We need a plain guide for the stem of a vacuum valve, 400 a year. The stem is 304 stainless, 19.75 mm thick, and slides 33.4 mm per stroke for 100,000 cycles, with only a film of vacuum grease.

Take heights from the bonnet's outer face. The guide sits in a stainless foot whose 24 mm bore is open from below and ends at 8 mm, under a lip with a 23 mm bore. Above 9.5 mm comes a bellows, 24 mm inside, which must not be touched.

With the valve open, the stem's full round begins only at 16 mm; below that it is a flat tongue. With the valve shut, the bellows' end cap comes down to 21.1 mm. If the drive jams, the stem presses sideways with 620 N. The guide must stay in place at 150 °C and shed nothing into the vacuum.

Stainless sliding on stainless in vacuum tends to seize, so the guide is phosphor bronze, turned from bar. It needs no plating or oil filling that could spoil the vacuum.

The length follows from the stem's two end positions. The guide must reach above 16 mm, or the stem's round would leave it when the valve opens, and must stay below 21.1 mm, where the cap arrives. At 20 mm long it keeps 4 mm of the round and clears the cap by 1.1 mm. Over the whole bore the jam load gives 620 / (20 × 20) = 1.6 MPa. With the valve open, only 3.7 mm of the round bears, below the upper lead-in; the same load there would give 620 / (3.7 × 20) = 8.4 MPa, which phosphor bronze still carries easily.

Only the lower 8 mm is 24.05 mm thick, for a 0.05 mm press fit up to the foot's lip. The rest is a 22.5 mm sleeve, which passes the lip and stands 0.75 mm clear of the bellows all round. The 20 mm bore leaves the stem 0.25 mm of play. The edges of bore and seat are broken 0.3 mm as lead-ins.

CAD program (build123d, mm):

```python
"""Stem bush. Pressed in from below; its sleeve reaches into the bellows, so that the stem's round never leaves it"""

from build123d import *

LEAD_IN = 0.3
STEM_D = 20
BUSH_D, BUSH_SEAT_L, BUSH_SLEEVE_D, BUSH_L, BUSH_PRESS = 24, 8, 22.5, 20, 0.05
UP = (Align.CENTER, Align.CENTER, Align.MIN)


def barrel(d, z0, z1, mode=Mode.ADD):
    """A cylinder along z at each current location."""
    with Locations((0, 0, min(z0, z1))):
        Cylinder(d / 2, abs(z1 - z0), align=UP, mode=mode)


def rim(builder, d, *heights):
    """The round edges of one diameter at the given heights."""
    circles = builder.edges().filter_by(GeomType.CIRCLE)
    return [e for e in circles if abs(2 * e.radius - d) < 0.001 and any(abs(e.arc_center.Z - z) < 0.001 for z in heights)]


with BuildPart() as bush:
    barrel(BUSH_D + BUSH_PRESS, 0, BUSH_SEAT_L)
    barrel(BUSH_SLEEVE_D, 0, BUSH_L)
    Hole(STEM_D / 2)
    chamfer(rim(bush, STEM_D, 0, BUSH_L) + rim(bush, BUSH_D + BUSH_PRESS, 0, BUSH_SEAT_L), LEAD_IN)

result = bush.part
```
